The landing gear of a small spraying drone is a frame of round tubes, and eight joints hold each drone's frame together: 640 joints a year.

- One tube, 14.29 mm outside, runs straight through the joint.
- A second tube of the same outside size meets it square and ends 10 mm from the first tube's axis. Its wall is 0.9 or 1.5 mm.
- Both are fixed for good, and the second tube must find its depth by itself.
- On the skids a foam sleeve begins 19 mm from the second tube's axis.
- At the skid a hard landing puts 400 N on the joint, 368 N of it along the second tube.
- Mud, wet crops, sun and spray liquid.

With 640 a year of one shape, a mould is worthwhile, and glass-filled PA6 gives the stiffness. The mould parts through both axes, and three slides form the bores.

The run is 19 mm outside and 36 mm long, 18 mm each way, so it stops short of the foam sleeve. The branch reaches 48 mm from the axis, which gives the second tube 38 mm of glued length.

Both bores are 14.4 mm at their tightest and open outward by 0.5° a side. That draft frees the slides, and the wedge it leaves takes the adhesive. At the branch's mouth the wall is still about 1.8 mm.

Ten millimetres from the axis the branch narrows to about 12.2 mm. This shoulder sets the tube's depth and takes the landing on its end: 368 N over the thinner tube's 38 mm² is about 10 MPa. The glue then only has to keep the joint together.

CAD program (FreeCAD, mm):

```python
"""Tee. Its run lies along y, its branch along z."""

import math
import FreeCAD as App
import Part
from FreeCAD import Vector

TEE_D, TEE_BORE, TEE_CORE, TEE_RUN, TEE_BRANCH, TEE_STOP, TEE_DRAFT = 19, 14.4, 12, 36, 48, 10, 0.5


def tee_core(start, end, bore=TEE_BORE):
    """A drafted bore along z, tightest at start."""
    flare = 2 * (end - start) * math.tan(math.radians(TEE_DRAFT))
    return Part.makeCone(bore / 2, (bore + flare) / 2, end - start, Vector(0, 0, start))


def tee_skin():
    run = Part.makeCylinder(TEE_D / 2, TEE_RUN, Vector(0, -TEE_RUN / 2, 0), Vector(0, 1, 0))
    branch = Part.makeCylinder((TEE_D - 0.4) / 2, TEE_BRANCH)
    return run.fuse(branch).removeSplitter()


tee = tee_skin()
for core in (tee_core(TEE_STOP, TEE_BRANCH), tee_core(0, TEE_STOP, TEE_CORE)):
    tee = tee.cut(core)
for angle in (90, -90):
    tee = tee.cut(tee_core(0, TEE_RUN / 2).rotated(Vector(0, 0, 0), Vector(1, 0, 0), angle))

result = tee.removeSplitter()
Part.show(result)
```
